Please design the core of a radial position sensor for a magnetically levitated pump shaft. Four coils at 0, 90, 180 and 270° carry a small alternating current, and their inductance tells the controller where the shaft is.

- Shaft target: laminated steel, 44 mm across, 27,000 rpm. Running gap 0.4 mm; the shaft can drop 0.15 mm sideways.
- Coils: 25 to 38 mm from the axis, with walls 2.5 mm thick.
- Column: 112 mm bore. Ring-shaped seats, 106 to 112 mm across, hold the core between faces 5 mm apart.
- Leads pass through in three 9 mm ways, 47.5 mm from the axis at 45, 225 and 315°. A 4 mm aligning rod passes at 45 mm and 135°.

It stands in nitrogen at up to 80 °C, but chlorine and fluorine compounds reach it if the purge stops. We need 1,000 a year.

The coils' field alternates, and solid iron would answer it with eddy currents. So the core is a bonded stack of 0.2 mm sheets: 25 in each core, or 25,000 a year, which pays for a stamping die. Bore, outside and ends are then ground.

There are eight poles, each 12 mm wide. Four carry coils; a plain pole between each two returns the field, so it need not pass through another coil. Neighbouring poles stand 5.4 mm apart at the bore, while the path through the shaft has only 2 × 0.4 = 0.8 mm of air, so most of the field takes the path that measures.

The 44.8 mm bore keeps 0.25 mm free after a landing. Plain poles face the lead ways. A slot there would leave 2 mm of iron between its floor, at 41 mm radius, and the hole.

The outside is 111.94 mm, to slide into the column. Stoved epoxy protects poles, slots and ways from the exhaust.

The part in build123d (millimetres):

```python
"""Sensor core: four wound poles, with a return pole between each two."""

from math import cos, radians, sin
from build123d import *

CORE_R = 56
WIREWAY_R = 47.5
WIREWAY_D = 9
WIREWAYS = BEARING_WAY, SIGNAL_WAY, MOTOR_WAY = 45, 225, 315  # angles: each kind of lead has its own
KEY_AT = (45, 135)
KEY_HOLE_D = 4.1
TARGET_R = 22
MAGNET_GAP = 0.4
SENSOR_H = 5
POLE_W = 12
SLOT_R = 41


def polar(r, angle, z=0):
    return r * cos(radians(angle)), r * sin(radians(angle)), z


FIT_R = CORE_R - 0.03  # of all that slides into the column


def slots(inner, outer, count, tooth):
    with BuildSketch() as room:
        Circle(outer)
        Circle(inner, mode=Mode.SUBTRACT)
        with PolarLocations(outer / 2 + 1, count):
            Rectangle(outer, tooth, mode=Mode.SUBTRACT)
    return room.sketch


height = SENSOR_H
stock = 0
height = height
bore = TARGET_R + MAGNET_GAP
room = slots(TARGET_R - 1, SLOT_R, 8, POLE_W)
stock = stock

with BuildPart() as stack:
    with BuildSketch(Plane.XY.offset(-stock)):
        Circle(FIT_R + stock)
        Circle(bore - stock, mode=Mode.SUBTRACT)
        add(room, mode=Mode.SUBTRACT)
        with Locations(*[polar(WIREWAY_R, a) for a in WIREWAYS]):
            Circle(WIREWAY_D / 2, mode=Mode.SUBTRACT)
        with Locations(polar(*KEY_AT)):
            Circle(KEY_HOLE_D / 2, mode=Mode.SUBTRACT)
    extrude(amount=height + 2 * stock)

result = stack.part
```
